Each shoulder of a toy robot needs a fixed stud that stops a swinging missile launcher at both ends of its 90° travel, and near the end of the swing pushes up a trigger lever inside it. It stands in a plastic bush, 20 mm from the launcher's axis and parallel to it, in a through hole 6.9 mm deep, moulded 0.04 mm narrower than the stud. From the bush's outer face, the datum, the launcher's wall lies 0.3 to 1.8 mm out, with an arc slot that will be cut to suit the stud. The trigger lies 4 to 7 mm out, and the launcher's far wall begins at 9 mm. A child's push puts 53 N on the stud at the slot. It must never work loose outward. Quantity: 200,000 a year.

Stop and trigger lie in line, so one straight pin serves both. It is 3 mm in diameter and reaches 7.3 mm past the bush, through the slot and just beyond the trigger.

The 53 N acts about 1 mm outside the bush, which gives some 21 MPa at the root. A stud moulded in ABS would already be at half its strength there, before any shock, and the trigger would wear it. In steel the stress is trivial.

A head 5 mm across and 1.2 mm thick bears on the bush's inner face. It sets the depth when the pin is pressed in and keeps it from creeping outward. The whole pin is 15.4 mm long and is headed from wire in one blow. The tip is rounded 0.3 mm to enter the slot easily.

The model, in build123d:

```python
"""Trip pin. z = 0 is the free face of its head, and the tip points to +z; the bush's outer face lies at z = 8.1.
TRIP_X gives the head's free face, its shoulder and the tip, measured from the robot's middle."""

from math import hypot
from build123d import *

TRIP_D = 3
TRIP_X = (32.4, 33.6, 47.8)


def outline(points, radius=0):
    """A polygon with rounded corners; a third number gives a corner a radius of its own."""
    turn = sum(a[0] * b[1] - a[1] * b[0] for a, b in zip(points, points[1:] + points[:1]))
    with BuildSketch() as sketch:
        Polygon(*[p[:2] for p in (points if turn > 0 else points[::-1])], align=None)
        corners = [(u, v, own[0] if own else radius) for u, v, *own in points]
        for size in sorted({r for _, _, r in corners if r}):
            fillet([c for c in sketch.vertices() if any(r == size and hypot(c.X - u, c.Y - v) < 1e-6 for u, v, r in corners)], size)
    return sketch.sketch


(_, head, tip), r = (x - TRIP_X[0] for x in TRIP_X), TRIP_D / 2
with BuildPart() as stud:
    with BuildSketch(Plane.XZ):
        add(outline([(0, 0), (2.5, 0, 0.3), (2.5, head, 0.3), (r, head, 0.2), (r, tip, 0.3), (0, tip)]))
    revolve(axis=Axis.Z)

result = stud.part
```
